A graphite brush feeds 100 V spark current into a 6 mm shaft turning at 6,000 rpm. This piece carries the brush, presses it on and brings the current. Five a year.

Datum: an M3 screw in the side face of a plastic plate.
- The shaft's axis is 11 mm ahead of the screw and 36 mm in from the side face.
- The brush, 4 mm across and 6 mm long, touches the front of the shaft and presses it backward into its bearing. It is soldered on by its front end.
- Pressure: 0.5 to 1 N when new, and still some after 3 mm of wear.
- An earthed metal frame begins 6 mm behind the screw. Keep at least 2 mm from it.
- The lead's end goes under the same screw.

Spring, conductor and bracket can be one strip. Phosphor bronze does all three jobs and takes solder. The strip is laser-cut from hard sheet 0.46 mm thick and 7 mm wide, then bent once, to an inside radius of 1 mm.

From the screw it runs 20 mm forward, which is the 11 mm to the axis, 3 mm of shaft radius and 6 mm of brush. It then turns across the shaft for 39.5 mm. Half its width behind the screw leaves 2.5 mm to the earthed frame.

It is bent 8° further than it sits, so fitting it deflects the brush's end by 36 x 0.14 = 5 mm and gives about 0.8 N. The bending stress is 0.8 x 36/0.247 mm³ = 117 MPa, low for hard bronze. The long arm keeps the spring soft: pressure falls by about 0.16 N per millimetre of wear, leaving 0.3 N after 3 mm. At 5 mm it would be gone, so the brush is changed earlier.

The part in OpenSCAD (millimetres):

```openscad
// Brush leaf, drawn as it sits under load, at 90 degrees: bend it to 98, or it won't press.
// From its screw in the plastic plate's side, it reaches round to press the shaft into its bearing.

$fn = 96;
eps = 0.01;

CLEARANCE = 3.4;  // M3
COLUMN_X = 328;
Z_STAGE_HEIGHT = 41;
LIFT_FACE = COLUMN_X - Z_STAGE_HEIGHT;
SPINDLE_X = 121;
ADAPTER_T = 17;
BACK_T = 15;
FRAME_L = 117;
FRAME_W = 72;
ADAPTER_X = LIFT_FACE - ADAPTER_T;
BACK_X = ADAPTER_X - BACK_T;
FRAME_X = BACK_X - FRAME_L;
MANDREL_D = 6;
BRUSH_L = 6;
LEAF_W = 7;
LEAF_T = 0.46;
LEAF_R = 1;
INSERT_X = -LEAF_W / 2 - 2.5;  // creepage from the leaf to the earthed frame
LEAF_FOOT = FRAME_X + INSERT_X - SPINDLE_X + MANDREL_D / 2 + BRUSH_L;
LEAF_ARM = (FRAME_W + LEAF_W) / 2;

// Points of the bend at radius r, from angle a to angle b
function bend(r, a, b) =
    let (steps = $fn / 4)
    [for (i = [0 : steps])
        let (t = a + (b - a) * i / steps)
        [-LEAF_FOOT + LEAF_R + r * cos(t), -LEAF_R + r * sin(t)]];

module section() {
    polygon(concat(
        [[LEAF_W / 2, 0], [LEAF_W / 2, LEAF_T]],
        bend(LEAF_R + LEAF_T, 90, 180),
        [[-LEAF_FOOT - LEAF_T, -LEAF_ARM], [-LEAF_FOOT, -LEAF_ARM]],
        bend(LEAF_R, 180, 90)
    ));
}

difference() {
    linear_extrude(height = LEAF_W, center = true)
        section();

    // Screw hole
    translate([0, -eps, 0])
        rotate([-90, 0, 0])
            cylinder(d = CLEARANCE, h = LEAF_T + 2 * eps);
}
```
